Equipment to EIA-310 is screwed to four vertical rails in a case, 6,000 rails a year, by M6 cage nuts that spring into 9.5 mm squares in sheet of 1.7 to 2.6 mm. Each rail covers eight units of 44.45 mm with holes at 6.35, 22.225 and 38.1 mm in each; from the hole column, the clear opening must begin no more than 7.55 mm inboard, and a flat post backs the rail from 12 to 37 mm outboard. Two columns must end up 465.1 mm apart although the frame between them is riveted and varies a little, and one rail may carry 334 N.

Twenty-four accurate squares in a flat strip are work for a turret punch. I use 2 mm DC01 steel, in the middle of the cage nuts' range, powder coated black. The squares are punched at 9.7 mm because the coat closes them by about a tenth.

The strip is 44.5 mm wide. Its inner edge is 7.05 mm from the column, which gives a 451 mm opening and still leaves 2.2 mm of metal beside the squares. Its 358 mm length is 2.4 more than eight units, so 2.7 mm remains beyond the end squares. Both webs exceed the sheet's thickness, as punching wants.

An outer row of sixteen slots, 16 x 6 mm and long across the rail, takes the rivets. The rail can slide sideways to a gauge before it is fixed.

CAD program (CadQuery, mm):

```python
"""Rack rail."""

import cadquery as cq

UNIT = 44.45
UNITS = 8
COLUMN_X = 465.1 / 2
UNIT_HOLES = (6.35, 22.225, 38.1)
SQUARE = 9.7
OPENING = 451
RAIL_H = 358
RAIL_T = 2
FRAME_X = 270
SLOT_X = 258
SLOT = (16, 6)
RACK_H = UNITS * UNIT
RACK_Z = [RACK_H / 2 - u * UNIT - h for u in range(UNITS) for h in UNIT_HOLES]
SLOT_Z = [z for i, z in enumerate(RACK_Z) if i % 3 != 1]

result = (
    cq.Workplane("XY")
    .moveTo((OPENING / 2 + FRAME_X) / 2 - COLUMN_X, 0)
    .rect(FRAME_X - OPENING / 2, RAIL_H)
    .extrude(RAIL_T)
    .pushPoints([(0, z) for z in RACK_Z])
    .rect(SQUARE, SQUARE)
    .cutBlind(RAIL_T)
    .pushPoints([(SLOT_X - COLUMN_X, z) for z in SLOT_Z])
    .slot2D(*SLOT)
    .cutBlind(RAIL_T)
)
```
